- Mounts a stepper motor on a rotary stage's base, in line with the worm.
- Positions are (y, z) in mm: y from the table axis, z from the bench.
- Motor: axis (-99, 30), mounting face 10 mm off the base. Pilot 38.1, M4 x 12 screws through 5 mm ears on a 47.14 square. Holds 1.5 N m.
- Base: flat left side from y=-75 backward, M6 threads at (-45, 41) and (-60, 41). 4 mm dowels stand out 6 mm at (-69, 32) and (-41, 4.5).
- Connector box, on the motor's side: y=-69.5 to -50, M3 threads at (-54.5, 4.5) and (-65, 4.5).
- Cable hood, 37 along the motor x 17 high, on the box's y=-50 face: centred at z=18, 16 mm off the mounting face.
- 3 mm switch lead: along the base at z=21, into the box.
- Off the bench, under the table's face (z=61.5).
- 400 a year, indoors.

Two dowels set the motor's position. They stand 39 mm apart, and 1.5 N m / 0.039 m puts 38 N on each, or 38 / (4 x 6) = 1.6 MPa in its hole. Aluminium 6061-T6 is ample. The plate is milled, then anodised.

- **Motor face:** a 38.2 mm bore takes the pilot. The motor's M4 screws get 12 - 5 = 7 mm of thread in the plate.
- **Outline:** the top is at 58.5 mm, 3 mm under the table's face. The lower edge clears the bench by 0.3 mm, so the plate cannot lift the base.
- **Hood relief:** half the hood is 18.5 mm, which reaches 2.5 mm into the plate. The relief is 3 mm deep.
- **Lead:** a groove 5 mm wide and 4 mm deep in the base side leads to a slot into the box. 
- **Box screws:** their heads are countersunk 0.3 mm below the face, so the plate seats flat on the base.

CAD program (OpenSCAD, mm):

```openscad
// Motor plate. NEMA 23 mount. Drawn flat: x and y here are the stage's y and z; z = 0 takes the motor, the top face lies on the base.

$fn = 96;
eps = 0.01;

CLEAR_3 = 3.4;
CLEAR_6 = 6.6;
SUNK = 2.24;  // countersunk head, in thread diameters (ISO 10642)
POINT = 140;  // carbide drills
LIFT = 0.3;  // the plate clears the bench, so that the base bears on it
CENTRES = 99;
WORM_Y = -CENTRES;
WORM_Z = 30;
BASE_H = 48;
DOWEL_D = 4;
MOTOR_HOLES = 47.14;
PILOT_D = 38.1;
PLATE_T = 10;
PLATE_W = 57;
PLATE_END = -35;
PLATE_R = 3.5;
PLATE_NOSE_R = 5.5;
PLATE_SCREWS = [[-45, 41], [-60, 41]];
PLATE_DOWELS = [[-69, 32], [-41, 4.5]];
PLATE_DOWEL_HOLE = 7.5;
PLATE_DOWEL_PLAY = 0.02;
BOX_W = 19.5;
BOX_Y = -50;
BOX_Z = 1.5;
DSUB_Z = 18;
PLUG_H = 19;  // relief in the plate for a hood up to 37 wide
PLUG_DEPTH = 3;
PLUG_R = 3.5;
BOX_WALL = 4;
BOX_SKIN = 2;
BOX_SCREWS = [[BOX_Y - 4.5, BOX_Z + 3], [BOX_Y - 15, BOX_Z + 3]];
BOX_SINK = 0.3;
ROOM_W = BOX_W - BOX_WALL - BOX_SKIN;
LEAD_Y = BOX_Y - BOX_WALL - ROOM_W / 2;
CHANNEL_W = 5;
CHANNEL_DEPTH = 4;
CHANNEL_Z = 21;
PASS_LEN = 12;

function square_of(side) = [for (c = [[1, 1], [-1, 1], [-1, -1], [1, -1]]) c * side / 2];

MOTOR_BOLTS = [for (c = square_of(MOTOR_HOLES)) [WORM_Y, WORM_Z] + c];

PLATE_TOP = WORM_Z + PLATE_W / 2;  // 3 under the table's face, so that work may overhang
PLATE_OUTLINE = [
    [WORM_Y - PLATE_W / 2, LIFT, PLATE_NOSE_R],
    [WORM_Y - PLATE_W / 2, PLATE_TOP, PLATE_NOSE_R],
    [WORM_Y + PLATE_W / 2, PLATE_TOP, PLATE_R],
    [WORM_Y + PLATE_W / 2, BASE_H, PLATE_R],
    [PLATE_END, BASE_H, 1],
    [PLATE_END, LIFT, 1]
];
PILOT_BORE = PILOT_D + 0.1;  // clears a pilot that is sold to 0.05

function xy(c) = [c[0], c[1]];
function toward(p, q) = (q - p) / norm(q - p);

// A face from [x, y, radius] corners, all of them square.
module outline(corners) {
    n = len(corners);
    polygon([
        for (i = [0 : n - 1])
            let (
                p = xy(corners[i]),
                r = corners[i][2],
                a = toward(p, xy(corners[(i + n - 1) % n])),
                b = toward(p, xy(corners[(i + 1) % n]))
            )
            for (t = [0 : 360 / $fn : 90])
                p + r * (a * (1 - sin(t)) + b * (1 - cos(t)))
    ]);
}

// A drilled hole with its point, below z = 0.
module drilled(d, depth) {
    rotate_extrude()
        polygon([
            [0, eps],
            [d / 2, eps],
            [d / 2, -depth],
            [0, -depth - d / 2 / tan(POINT / 2)]
        ]);
}

module through_hole(d) {
    translate([0, 0, -eps])
        cylinder(d = d, h = PLATE_T + 2 * eps);
}

// A through hole with a 90 degree countersink in the top face.
module countersunk(d, sink_r) {
    through_hole(d);
    translate([0, 0, PLATE_T - sink_r])
        cylinder(r1 = 0, r2 = sink_r + eps, h = sink_r + eps);
}

module rounded_rectangle(w, h, r) {
    offset(r = r)
        square([w - 2 * r, h - 2 * r], center = true);
}

module slot(start, end, w) {
    hull()
        for (x = [start + w / 2, end - w / 2])
            translate([x, 0])
                circle(d = w);
}

difference() {
    linear_extrude(PLATE_T)
        outline(PLATE_OUTLINE);

    translate([WORM_Y, WORM_Z, 0])
        through_hole(PILOT_BORE);
    for (p = MOTOR_BOLTS)
        translate(p)
            through_hole(4);
    for (p = PLATE_SCREWS)
        translate(p)
            through_hole(CLEAR_6);
    for (p = BOX_SCREWS)
        translate(p)
            countersunk(CLEAR_3, SUNK * 3 / 2 + BOX_SINK);
    for (p = PLATE_DOWELS)
        translate([p[0], p[1], PLATE_T])
            drilled(DOWEL_D + PLATE_DOWEL_PLAY, PLATE_DOWEL_HOLE);

    translate([PLATE_END, DSUB_Z, -eps])
        linear_extrude(PLUG_DEPTH + eps)
            rounded_rectangle(2 * (PLATE_END - BOX_Y), PLUG_H, PLUG_R);

    // way for the switch lead
    start = LEAD_Y - PASS_LEN / 2;
    translate([0, CHANNEL_Z, PLATE_T - CHANNEL_DEPTH])
        linear_extrude(CHANNEL_DEPTH + eps)
            slot(start, PLATE_END + CHANNEL_W, CHANNEL_W);
    translate([0, CHANNEL_Z, -eps])
        linear_extrude(PLATE_T + 2 * eps)
            slot(start, LEAD_Y + PASS_LEN / 2, CHANNEL_W);
}
```
